The leg of a walking toy turns on this pin, which a child pushes into the crank's disc from outside.

- Datum: outer face of the disc, on the pin's axis.
- Disc: plywood, 3 mm thick, hole 2.0. The pin must sit tight and reach a definite stop.
- Leg: a plate 3 mm thick (within 0.15) with a hole of 3.4. It turns freely, with 0.3 mm of play at each face, and can't come off.
- Behind the disc a soft collar 3 long, made for a 2 mm rod, is pushed on the pin's end. There is 12 mm of free room behind the disc.
- Load: 9 N crosswise from the leg, when a foot is held and the motor stalls.
- Up to 90 turns a minute, indoors, without oil.
- Make 40,000 a year.

Two diameters settle most of it. The leg runs on a journal of 3.0, with 0.4 in its hole. The journal is 3.6 long: the leg's 3 plus 0.3 at each face. Its shoulder stops on the disc, so the play doesn't depend on how hard the child pushes. A head of 4.2 x 0.9 keeps the leg on.

The shank is 2.03 in a 2.0 hole, a thumb's press. It runs 9.4 past the shoulder: 3 through the disc, 3 for the collar, and 3.4 of tail on which to start it. The tip has a 0.3 chamfer.

The weakest section is the shank at the disc. With the leg against the head, the lever is 2.1 mm: 9 x 2.1/0.82 = 23 MPa, little for steel.

At 40,000 a year the pin is cold-headed from C10C wire in two blows, with no bar turned away, and then nickel-plated.

CAD program (build123d, mm):

```python
"""Crank pin. The leg runs on its journal, whose shoulder stops on the disc. Origin under the head, the shank toward -z."""

from build123d import *

PLY = 3  # sanded sheet, within 0.15
ROD_D = 2  # the holes that hold a rod are drilled to its size: the fibres close on it, and a thumb pushes it through
LEAD_IN = 0.3
PIN_L, PIN_HEAD_D, PIN_HEAD_H = 13, 4.2, 0.9
PIN_JOURNAL_D, PIN_GRIP = 3, 0.03  # the shank is this much over its hole in the disc: a thumb's press
LEG_PLAY = 0.3  # at each face
PIN_JOURNAL_L = PLY + 2 * LEG_PLAY

with BuildPart() as pin:
    Cylinder(PIN_HEAD_D / 2, PIN_HEAD_H, align=(Align.CENTER, Align.CENTER, Align.MIN))
    fillet(pin.edges().filter_by(GeomType.CIRCLE), LEAD_IN)
    Cylinder(PIN_JOURNAL_D / 2, PIN_JOURNAL_L, align=(Align.CENTER, Align.CENTER, Align.MAX))
    Cylinder((ROD_D + PIN_GRIP) / 2, PIN_L, align=(Align.CENTER, Align.CENTER, Align.MAX))
    chamfer(pin.edges().sort_by(Axis.Z)[0], LEAD_IN)

result = pin.part
```
